- A hose arm swivels on the middle of a robot's thin lid. This part stiffens the lid under it; 150 a year.
- Lid: 1.52 aluminium, flat underneath, resting on side walls at y ±165. Datum: the swivel's axis.
- Swivel: 30 boss through the middle, four M4 screws on a 46 circle at 45 degrees.
- Also through both sheets: an M8 vent at (38, 0) and an M16 stop button at (58, 78), with a nut 24 across flats underneath.
- Free area: x ±92 between two antenna nuts, y ±160 inside the lid's gasket.
- Load: 16 N m of tilt from any direction, as the hose drags. The arm is 576 long and passes close over other parts, so stiffness matters more than strength.

Stiffness against tilt grows with the cube of thickness. A 3.04 sheet bonded over its whole face to the 1.52 lid makes 4.56 in all, 27 times as stiff as the lid alone. With the arm out to the side, its end then sinks about 3 mm from this cause.

I cut it from 5052-H32, flat, with no folds. It is 312 long, so it reaches nearly to the gasket on both sides and hands the load to the lid close to the side walls. The 150 width takes in the stop button's nut, which then clamps on a flat face, and stays clear of the antennas.

The holes match the lid's: 30.5 for the boss, 4.5, 8.5 and 16.5. The corners are rounded to 10.

CAD program (CadQuery, mm):

```python
"""Lid doubler. Bonded under the lid, it carries the hose arm's moment out to the side walls."""

import cadquery as cq

THICK = 3.04
CLEAR = {3: 3.4, 4: 4.5, 5: 5.5, 6: 6.6, 8: 8.5, 10: 10.5, 16: 16.5, 22: 22.5}
BREATHER_X = 38
DOUBLER, STOP_AT = (150, 312), (58, 78)  # the plate under the swivel, and the stop button beyond the arm holder's sweep
BASE_BOSS = 30
BASE_PCD = 46

doubler = (
    cq.Workplane("XY")
    .rect(*DOUBLER)
    .extrude(THICK)
    .edges("|Z")
    .fillet(10)
)
top = cq.Workplane("XY", origin=(0, 0, THICK))
doubler = (
    doubler
    .cut(top.circle(BASE_BOSS / 2 + 0.25).extrude(-THICK))
    .cut(top.polarArray(BASE_PCD / 2, 45, 360, 4).circle(CLEAR[4] / 2).extrude(-THICK))
    .cut(top.center(BREATHER_X, 0).circle(CLEAR[8] / 2).extrude(-THICK))
    .cut(top.center(*STOP_AT).circle(CLEAR[16] / 2).extrude(-THICK))
)

result = doubler
```
